Design the upper half of a motor holder for a tiny indoor quadcopter, 800,000 a year. Take the motor axis at the top face of a 1 mm circuit board as datum. The motor can is 6.0 mm in diameter and its front face stands 7.5 mm up; a 3 mm propeller hub turns above it from 8.1 mm, and blades from about 12 mm. The board has a 7.4 mm hole with two notches, 2.8 mm wide, reaching 4.45 mm from the axis. Below it a springy cup closes the motor in. The cup has two pockets in line with the notches, 2.9 mm wide and reaching 3.85 mm out, each with a ledge that faces down at 2.5 mm below datum. The motor sheds about 0.8 W. Changing a propeller can pull the motor upward with 18 N while fingers hold this part. It must stay tight in damp rooms.

An upward pull of 18 N needs a positive stop, so a 0.6 mm lip closes over the can's shoulder and leaves a 4.1 mm mouth under the hub. The part is injection moulded in PA6, with walls of 0.5 to 0.6 mm.

Two side windows, 4.6 mm tall, open the can to the propeller's wash. They leave two pillars 3.4 mm wide, about 4 mm² together, which carry the pull at 4.5 MPa.

Damp nylon grows, so the drafted bore doesn't hold the can by itself: four ribs close to 5.9 mm on it. Four lands on the spigot do the same in the board, 0.09 mm tight. A 9.6 mm flange rests on top.

Two tabs, 2.6 mm wide, key into the notches and end in barbs that reach 4.2 mm from the axis, 0.35 mm past the pockets. The can stands 0.15 mm inside the tabs and backs them, so the cup does the springing. The barbs slope at 35 degrees and draw the cup up against the board.

The part in CadQuery (millimetres):

```python
"""Motor cap."""

import math
import cadquery as cq

BOARD_Z, BOARD_T = 5.2, 1.0  # underside above the floor, thickness
DECK_Z = BOARD_Z + BOARD_T
RING_HOLE = 7.4
INSIDE_R, CORE_DRAFT = 0.25, 0.6  # inside corners; degrees in the cap's bore
RIB_CRUSH, RIB_D = 0.1, 0.5  # the cap's ribs grip the can: tightness on the diameter, and their size
MOTOR_D = 6
MOTOR_Z = 13.7
CAP_D, CAP_LIP, CAP_MOUTH = 7.2, 0.6, 4.1
CAP_BORE, SPIGOT_L = MOTOR_D + 0.04, BOARD_T - 0.1
CAP_SEAT = MOTOR_Z - DECK_Z
FLANGE_D, FLANGE_T, COLLAR_D, COLLAR_H = 9.6, 0.6, 8, 1.3
PILLAR_W, CAP_WINDOW_Z = 3.4, (1.8, 6.4)
SPIGOT_RIB, SPIGOT_CRUSH = (25, 40), 0.09  # degrees from the x axis, and how tight the ribs are in the board's ring
TAB_W, TAB_IN, TAB_OUT, TAB_SLIT = 2.6, 3.15, 3.75, 1  # the can backs the tabs, and the slit cup springs open over their barbs
BARB_OUT, BARB_H = 4.2, 1.2
BARB_SLOPE, CLAMP = 35, 0.05  # the cup closes on the barbs' slopes, which draw it this tight against the board
BAND_Z = 3.7
CHANNEL_OUT = TAB_OUT + 0.1


def crush_ribs(held, bottom, top, count=4, size=RIB_D, crush=RIB_CRUSH):
    """Round ribs with tapered ends, for a bore that grips a pin of this diameter."""
    return (
        cq.Workplane("XY", origin=(0, 0, bottom))
        .polarArray((held - crush + size) / 2, 180 / count, 360, count)
        .circle(size / 2)
        .extrude(top - bottom)
        .edges("%CIRCLE")
        .chamfer(0.4 * size)
    )


def cap_windows():
    """The two side windows, which leave a pillar in front of the can and one behind it."""
    return (
        cq.Workplane("XY")
        .pushPoints([(0, side * (PILLAR_W + CAP_D) / 2, sum(CAP_WINDOW_Z) / 2) for side in (1, -1)])
        .box(2 * CAP_D, CAP_D, CAP_WINDOW_Z[1] - CAP_WINDOW_Z[0])
        .edges("|X")
        .fillet(0.8)
    )


def cap_bore(z):
    """The bore's radius at this height."""
    return CAP_BORE / 2 + (CAP_SEAT - z) * math.tan(math.radians(CORE_DRAFT))


def cap_ribs():
    return crush_ribs(MOTOR_D, 0, CAP_SEAT + INSIDE_R)


def catch_z(out):
    """The height of a barb's slope, this far from the axis."""
    return BAND_Z - DECK_Z + CLAMP - (out - CHANNEL_OUT) * math.tan(math.radians(BARB_SLOPE))


def spigot_ribs():
    """Four lands with a lead-in, which press into the board's ring."""
    r, land = CAP_D / 2, (RING_HOLE + SPIGOT_CRUSH) / 2
    return (
        cq.Workplane("XZ")
        .polyline([(r - 0.15, -SPIGOT_L), (land, 0.3 - SPIGOT_L), (land, FLANGE_T / 2), (r - 0.15, FLANGE_T / 2)])
        .close()
        .revolve(SPIGOT_RIB[1] - SPIGOT_RIB[0], (0, 0, 0), (0, 1, 0))
        .rotate((0, 0, 0), (0, 0, 1), SPIGOT_RIB[0])
        .mirror("XZ", union=True)
        .mirror("YZ", union=True)
    )


def rounded_profile(points, corners):
    """A polygon with some of its corners rounded, each given as (point, radius)."""
    profile = cq.Sketch().polygon([*points, points[0]])
    for (x, y), radius in corners:
        profile = profile.vertices(cq.selectors.NearestToPointSelector((x, y, 0))).fillet(radius).reset()
    return profile


r, top, tip = CAP_D / 2, CAP_SEAT + CAP_LIP, catch_z(CHANNEL_OUT) - BARB_H
body = rounded_profile(
    [(cap_bore(-SPIGOT_L), -SPIGOT_L), (r - 0.15, -SPIGOT_L), (r, 0.3 - SPIGOT_L), (r, 0), (FLANGE_D / 2, 0), (FLANGE_D / 2, FLANGE_T),
     (COLLAR_D / 2, FLANGE_T + 0.2), (COLLAR_D / 2 - 0.05, COLLAR_H - 0.2), (r + 0.05, COLLAR_H + 0.2), (r - 0.02, top), (CAP_MOUTH / 2, top),
     (CAP_MOUTH / 2, CAP_SEAT), (CAP_BORE / 2, CAP_SEAT)],
    [((r - 0.02, top), 0.7), ((FLANGE_D / 2, FLANGE_T), 0.3), ((CAP_BORE / 2, CAP_SEAT), INSIDE_R)],
)
cap = cq.Workplane("XZ").placeSketch(body).revolve(360, (0, 0, 0), (0, 1, 0))
# the spigot gives way to the tabs
cap = cap.cut(
    cq.Workplane("XY", origin=(0, 0, -BOARD_T)).box(TAB_W + 2 * TAB_SLIT, 2 * CAP_D, BOARD_T, centered=(True, True, False))
)
# two tabs, which key the cap in the board and snap into the cup
tab_profile = rounded_profile(
    [(TAB_IN, tip + 0.4), (TAB_IN + 0.15, tip), (TAB_OUT, tip), (BARB_OUT, catch_z(BARB_OUT) - 0.15), (BARB_OUT, catch_z(BARB_OUT)),
     (TAB_OUT, catch_z(TAB_OUT)), (TAB_OUT, 0), (BARB_OUT, 0), (BARB_OUT, FLANGE_T / 2), (TAB_IN, FLANGE_T / 2)],
    [((TAB_OUT, 0), INSIDE_R)],
)
tab = cq.Workplane("YZ").placeSketch(tab_profile).extrude(TAB_W / 2, both=True)
cap = cap.union(tab).union(tab.mirror("XZ"))
cap = cap.union(cap_ribs()).union(spigot_ribs()).cut(cap_windows())

result = cap
```
